Top trim of a round robot base. Datum: floor under the base's centre; x forward.

- Lies on a steel plate at z = 109, with M3 threads at 172 mm radius, at 30, 150, 210 and 330 degrees.
- Carries a loose lid, 392 mm across, at z = 112. The lid's four magnets, 12 mm wide and 3 mm deep, must reach the steel at (106, ±70) and (-86, ±70).
- Fingers must get under the lid's edge at 45 degrees; the steel is cut away there.
- A window band of 210 mm outside radius is bonded inside, with its top at z = 97. Sensors look out below z = 94.
- Leave free a foam kerb from x = -73 to 95 and y = ±115, and a column 110 x 76 mm, its corners rounded by 16 mm, at x = -130.
- A bumper at 220 mm radius must touch first.
- Spills, daily wiping. 100 a year.

This is a shallow shell over 400 mm wide, needed a hundred times a year. Vacuum-forming ABS over one simple tool suits that, and the openings are routed afterwards.

With 3 mm of wall, the flat top exactly fills the space between steel and lid. The magnets pass through 13 mm holes and hold on the steel itself. Countersunk M3 screws stay flush under the lid.

The outside radius is 213.3 mm. That leaves up to 0.3 mm for glue round the band and about 7 mm behind the bumper. At z = 97, though, the rounded inner knee would cut 0.1 mm into a sharp upper edge of the band; a chamfer of 0.5 mm on that edge, which clears the knee by 0.08 mm, is asked of the band's designer. The band is still drawn without it, and must have it before it is bonded in. The upright rim leans by 3 degrees to release from the tool and ends at z = 94, above the sensors' view. From z = 98.5 a slope rises to the top, with rounded edges that wipe clean.

At 45 degrees a recess is 10 mm deep at the lid's edge and tapers out up to 17 mm under it, enough for fingertips. A 3 mm sheet can't follow sharp edges, so the recess is rounded by 5 mm on the outside, which leaves at least 2 mm on the inside of each bend. With a floor 1 mm lower, this rounding and the knee's would overlap by 0.6 mm on the tool. The main opening clears the kerb by 1 mm and joins the column's cut-out, which has 0.5 mm of play.

The part in CadQuery (millimetres):

```python
"""Base ring."""

import math
import cadquery as cq

BAND_R = 208
BAND_T = 2
SHELL_T = 3
FORM_DRAFT = 3  # the upright walls of formed shells lean by this angle
RING_Z, RING_KNEE, RING_TOP, RING_TOP_R = 94, 98.5, 112, 197
RING_R = BAND_R + BAND_T + SHELL_T + 0.3
RING_SCREW_R, RING_SCREW_ANGLES = 172, (30, 150, 210, 330)
HATCH_BACK, HATCH_FRONT, HATCH_HALF = -68, 90, 110  # the opening in the steel plate, inside the foam kerb
GASKET_W = 5
MAGNET_D, MAGNET_AT = 12, ((106, 70), (-86, 70))  # they hold the lid down on the foam kerb
SCOOP_ANGLE, SCOOP_AT, SCOOP_R, SCOOP_FLARE, SCOOP_Z = 45, 216, 28, 6, 102  # finger recess under the lid's edge
SCOOP_BEND = 5  # the recess's edges on the outside; the sheet can't follow sharp ones
COLUMN_X = -130
COLUMN_L = 110
COLUMN_W = 76
COLUMN_R = 16
CLEAR = {3: 3.4, 4: 4.5, 5: 5.5, 6: 6.6, 10: 10.5}
SUNK = 2.24  # ISO 10642 head, times d
SIDES = (1, -1)


def both(*places):
    return [(x, side * y) for x, y in places for side in SIDES]


def polar(r, angles):
    return [(r * math.cos(math.radians(a)), r * math.sin(math.radians(a))) for a in angles]


def rounded(length, width, radius, x):
    """A block with rounded corners, as deep as the sheet, hanging from the ring's top."""
    return (
        cq.Workplane("XY", origin=(x, 0, RING_TOP))
        .rect(length, width)
        .extrude(-SHELL_T)
        .edges("|Z")
        .fillet(radius)
    )


def lean(height):
    """What a formed wall of that height draws in by its draft."""
    return height * math.tan(math.radians(FORM_DRAFT))


def mitre(angle):
    """How far a formed shell's inside corner lies from the outside one, along a wall that turns by that angle."""
    return SHELL_T * math.tan(math.radians(angle) / 2)


(SCOOP,) = polar(SCOOP_AT, [SCOOP_ANGLE])
MAGNETS = both(*MAGNET_AT)
RING_SCREWS = polar(RING_SCREW_R, RING_SCREW_ANGLES)


def ring_body(inside=False):
    """The chamfered ring as a solid, or the room under it, which is the forming tool."""
    slope = math.degrees(math.atan2(RING_TOP - RING_KNEE, RING_R - RING_TOP_R))
    wall, below = SHELL_T * inside, 10 * inside
    knee = RING_KNEE - mitre(90 - slope) * inside
    floor = SCOOP_R + mitre(math.degrees(math.atan2(RING_TOP - SCOOP_Z, SCOOP_FLARE))) * inside
    cone = cq.Solid.makeCone(
        floor, floor + 2 * SCOOP_FLARE, 2 * (RING_TOP - SCOOP_Z), pnt=cq.Vector(*SCOOP, SCOOP_Z - wall)
    )
    scoop = cq.Workplane(obj=cone).faces("<Z").edges().fillet(SCOOP_BEND + wall)
    return (
        cq.Workplane("XZ")
        .polyline([
            (0, RING_Z - below),
            (RING_R - wall + lean(below), RING_Z - below),
            (RING_R - wall - lean(knee - RING_Z), knee),
            (RING_TOP_R - mitre(slope) * inside, RING_TOP - wall),
            (0, RING_TOP - wall),
        ])
        .close()
        .revolve(360, (0, 0, 0), (0, 1, 0))
        .edges("%CIRCLE and (not <Z)")
        .fillet(6 - wall)
        .cut(scoop)
        .faces(">Z")
        .edges(cq.selectors.LengthNthSelector(0))
        .fillet(SCOOP_BEND - wall)  # it runs on round the whole recess
    )


def ring_opening():
    grow = GASKET_W + 1
    hatch = rounded(
        HATCH_FRONT - HATCH_BACK + 2 * grow, 2 * (HATCH_HALF + grow), 6 + grow, (HATCH_FRONT + HATCH_BACK) / 2
    )
    # the column's section with clearance, drawn out by reach toward the front
    reach = 40
    column = rounded(COLUMN_L + reach + 1, COLUMN_W + 1, COLUMN_R + 0.5, COLUMN_X + reach / 2)
    return hatch.union(column)


result = (
    ring_body()
    .cut(ring_body(inside=True))
    .cut(ring_opening())
    .faces(">Z")
    .workplane(origin=(0, 0, RING_TOP))
    .pushPoints(MAGNETS)
    .hole(MAGNET_D + 1)
    .faces(">Z")
    .workplane(origin=(0, 0, RING_TOP))
    .pushPoints(RING_SCREWS)
    .cskHole(CLEAR[3], SUNK * 3, 90)
)
```
